A small metal box on top of a glue robot's left column houses a 230 V temperature controller; this part is its floor, which ties the four walls together and closes the column's open top. With x forward from the box's rear face, y toward the machine's middle from the box's centre plane and z up from the column's top, the column spans x −15 to 85 and y −12 to 18, with M4 threads at (7, −4) and (63, −4) and a cable hollow at x 13 to 57, y −4.5 to 12. The walls' inner faces lie at x 2 and 91 and y ±34.5, with M3 screws at z 8 (front y ±30.5, rear y ±18, sides x 6 and 35); a mains cord rises from the hollow through an M12 × 1.5 gland with 8 mm of thread, two M4 earth screws are needed inside, the box weighs under 1 kg, and 300 are built a year.

The load is trivial, so threads set the thickness. A 12 mm plate of 6061, 89 × 69 mm, takes M3 threads straight into its four edges, which saves brackets or welded corners. It also gives the gland its full 8 mm of thread, and lets the two earth threads go 9 mm deep and still end blind.

The column screws sit in 4.5 mm deep counterbores, so their heads lie below the surface and out of the wiring's way. The gland hole is at (18, 1), over the column's hollow, so the cord comes straight up and is never exposed outside.

Behind the plate 17 mm of column top would stay uncovered. A tongue 30 mm wide and only 2 mm thick covers it, low enough for the rear wall to stand above it. Its inside corners have 5.5 mm radii, which a 10 mm end mill can cut.

I mill it because edge threads, counterbores and the thin tongue all come from one piece of plate.

The model, in OpenSCAD:

```openscad
// Box floor.

$fn = 96;
eps = 0.01;

// Rotations that turn a tool's z along a way
FRONT = [0, 90, 0];
REAR = [0, -90, 0];
UP = [0, 0, 0];
DOWN = [180, 0, 0];
BOTH = [-1, 1];

M4_CLEAR = 4.5;
M4_COUNTERBORE = 7.5;
CORD_THREAD = 12;
BASE_HALF = 320;
COLUMN_X = 70;
COLUMN_T = 30;
COLUMN_OUT = BASE_HALF + COLUMN_T;
BEAM_TOP = 493;
BEAM_REAR = 20;
CAP_T = 2;
CAP_FILLET = 5.5;
CAP_SCREW_Y = 342;
COVER_T = 1.5;
BOX_X = [35, 128];
BOX_Y = -338;
BOX_HALF = 36;
BOX_END_T = 2;
BOX_FLOOR_T = 12;
BOX_FLOOR_SCREWS = 56;
BOX_SCREW_Z = 501;
BOX_SIDE_SCREW_X = [41, 70];
BOX_FRONT_SCREW_Y = 30.5;
BOX_REAR_SCREW_Y = 18;
BOX_CORD_AT = [53, -337];
BOX_EARTH_AT = [85, -360];  // the incoming earth has a screw of its own
BOX_BOND_AT = [97, -324];

BOX_L = BOX_X[1] - BOX_X[0];
BOX_INNER = BOX_HALF - COVER_T;

module drill(point, way, d, depth) {
    translate(point) rotate(way) translate([0, 0, -eps])
        cylinder(d = d, h = depth + eps);
}

module counterbore(point, way, depth, sunk) {
    drill(point, way, M4_CLEAR, depth + eps);
    drill(point, way, M4_COUNTERBORE, sunk);
}

module box_plate(thickness, screw_z) {
    difference() {
        translate([BOX_END_T, -BOX_INNER, 0])
            cube([BOX_L - 2 * BOX_END_T, 2 * BOX_INNER, thickness]);
        for (s = BOTH) {
            for (x = BOX_SIDE_SCREW_X)
                drill([x - BOX_X[0], s * BOX_INNER, screw_z], [s * 90, 0, 0], 3, 9);
            drill([BOX_L - BOX_END_T, s * BOX_FRONT_SCREW_Y, screw_z], REAR, 3, 9);
            drill([BOX_END_T, s * BOX_REAR_SCREW_Y, screw_z], FRONT, 3, 9);
        }
    }
}

// caps the column behind the box, with fillets where it meets the plate
module column_cap() {
    x0 = BEAM_REAR - BOX_X[0];
    x1 = BOX_END_T;
    y0 = -COLUMN_OUT - BOX_Y;
    y1 = -BASE_HALF - BOX_Y;
    r = CAP_FILLET;
    overlap = 1;
    steps = 24;
    linear_extrude(CAP_T)
        polygon(concat(
            [[x0, y0]],
            [for (i = [0 : steps]) let (a = 90 - 90 * i / steps)
                [x1 - r + r * cos(a), y0 - r + r * sin(a)]],
            [[x1 + overlap, y0 - r], [x1 + overlap, y1 + r]],
            [for (i = [0 : steps]) let (a = -90 * i / steps)
                [x1 - r + r * cos(a), y1 + r + r * sin(a)]],
            [[x0, y1]]
        ));
}

difference() {
    union() {
        box_plate(BOX_FLOOR_T, BOX_SCREW_Z - BEAM_TOP);
        column_cap();
    }
    for (s = BOTH)
        counterbore([COLUMN_X - BOX_X[0] + s * BOX_FLOOR_SCREWS / 2, -CAP_SCREW_Y - BOX_Y, BOX_FLOOR_T],
                    DOWN, BOX_FLOOR_T, 4.5);
    drill([BOX_CORD_AT[0] - BOX_X[0], BOX_CORD_AT[1] - BOX_Y, 0], UP, CORD_THREAD, BOX_FLOOR_T + eps);
    for (p = [BOX_EARTH_AT, BOX_BOND_AT])
        drill([p[0] - BOX_X[0], p[1] - BOX_Y, BOX_FLOOR_T], DOWN, 4, 9);
}
```
